On a water nozzle, a sliding sleeve changes the jet to fog. A small linear actuator beside the nozzle moves it. Design the link between them. The datum is the nozzle's axis.

- Sleeve: 70 mm outside, with a flat back face and four M4 threads on a 29 mm radius, at 45 degrees to the actuator's direction.
- It slides on a 44 mm barrel that passes through the link.
- Actuator rod: 10 mm, parallel to the axis, 60 mm from it, with an M6 thread in its end, which stands 5 mm behind the sleeve's back face.
- Stroke 22 mm. With the sleeve drawn back, a fixed 64 mm collar stands 8 mm behind its back face.
- Force: up to 250 N, push and pull.
- Wet, outdoors.
- 20 are needed yearly.

The force acts 60 mm off the axis, so the link is a short bracket in bending, and only 8 mm of depth is free behind the sleeve. A flat plate, 5 mm thick, leaves 3 mm to the collar at the end of the stroke. The heads of the four M4 screws stand in this gap, so they must be button heads: 2.2 mm high, they leave 0.8 mm. Cap heads, 4 mm high, would strike the collar.

Pulling back is the hard case, as the load then hangs on the two nearer screws, 39.5 mm from the rod. Across that line the bore and screw holes leave about 32 mm of width: 250 × 39.5 / 135 = 73 MPa. 6061-T6 takes this easily.

The outline wraps a 72 mm circle round the sleeve's back and a 20 mm one round the rod, joined by straight tangents. Width thus grows toward the sleeve, as the bending does. The bore is 45 mm, 0.5 clear of the barrel all round, so the sleeve alone does the guiding. Four 4.5 mm holes and one of 6.6 complete it. It is laser cut from plate, tumbled and anodised.

CAD program (build123d, mm):

```python
"""Sleeve yoke."""

import math
from build123d import *

CLEAR = {3: 3.4, 4: 4.5, 5: 5.5, 6: 6.6, 8: 9, 10: 11, 12: 13.5}
NOZZLE_BARREL = 44
SLEEVE_D = 70
YOKE_T = 5
YOKE_SCREW_R = 29
ACTUATOR_Y = 60


def polar(radius, angle, about=(0, 0)):
    return about[0] + radius * math.cos(math.radians(angle)), about[1] + radius * math.sin(math.radians(angle))


def circle_of(radius, count, start=0):
    return [polar(radius, start + k * 360 / count) for k in range(count)]


def holes(d, places):
    """Round holes in the sketch that is open."""
    with Locations(*places):
        Circle(d / 2, mode=Mode.SUBTRACT)


with BuildPart() as part:
    with BuildSketch():
        with BuildLine():
            CenterArc((0, 0), SLEEVE_D / 2 + 1, 0, 360)
            CenterArc((0, ACTUATOR_Y), 10, 0, 360)
        make_hull()
        Circle(NOZZLE_BARREL / 2 + 0.5, mode=Mode.SUBTRACT)
        holes(CLEAR[6], [(0, ACTUATOR_Y)])
        holes(CLEAR[4], circle_of(YOKE_SCREW_R, 4, 45))
    extrude(amount=YOKE_T)

result = part.part
```
